The skids of a drone come in lengths of aluminium tube, 18 mm outside and 16.4 mm inside, that butt together; this piece joins two of them from within. Take the butt joint as datum. One tube is fixed for good and leaves a leg 14.5 mm from the joint. The other reaches 398 mm outward, and must come off for replacement when bent, held by one M2.5 screw 16 mm from the joint. If the aircraft tips forward, half its weight, 88 N, can stand on that far end. It lives in wet grass. Four an aircraft make 800 a year.

At the butt joint this sleeve alone carries the bending: 88 N x 398 mm = 35 N m. I turn it from drawn 6061 tube to 16.1 mm outside with an 11 mm bore. Its section modulus is about 320 mm³, so the stress is 109 N/mm², well under the yield of about 276.

The outside leaves 0.15 mm all round in the tubes, for glue on the fixed side and an easy slide on the other. It is 68 mm long, 34 mm in each tube. On the fixed side that takes it past the face of the leg, where it doubles the thin tube at its most loaded place.

The wall of 2.55 mm gives the M2.5 screw over five threads, in a tapped hole on one side only. Both ends are chamfered by 0.5 mm to enter the tubes.

CAD program (CadQuery, mm):

```python
"""Skid splice. Along z, with the skid's seam at z = 0."""

import cadquery as cq

LEAD_IN = 0.5
SKID_D = 18
SKID_SEAM = 166
SKID_SCREW_X = 182
SPLICE_D, SPLICE_BORE, SPLICE_L = 16.1, 11, 68

screw_hole = (
    cq.Workplane("YZ", origin=(0, 0, SKID_SCREW_X - SKID_SEAM))
    .circle(2.5 / 2)
    .extrude(SKID_D)
)

splice = (
    cq.Workplane("XY")
    .circle(SPLICE_D / 2)
    .extrude(SPLICE_L / 2, both=True)
    .edges("%CIRCLE and (>Z or <Z)")
    .chamfer(LEAD_IN)
    .faces(">Z")
    .workplane()
    .hole(SPLICE_BORE)
    .cut(screw_hole)
)

result = splice
```
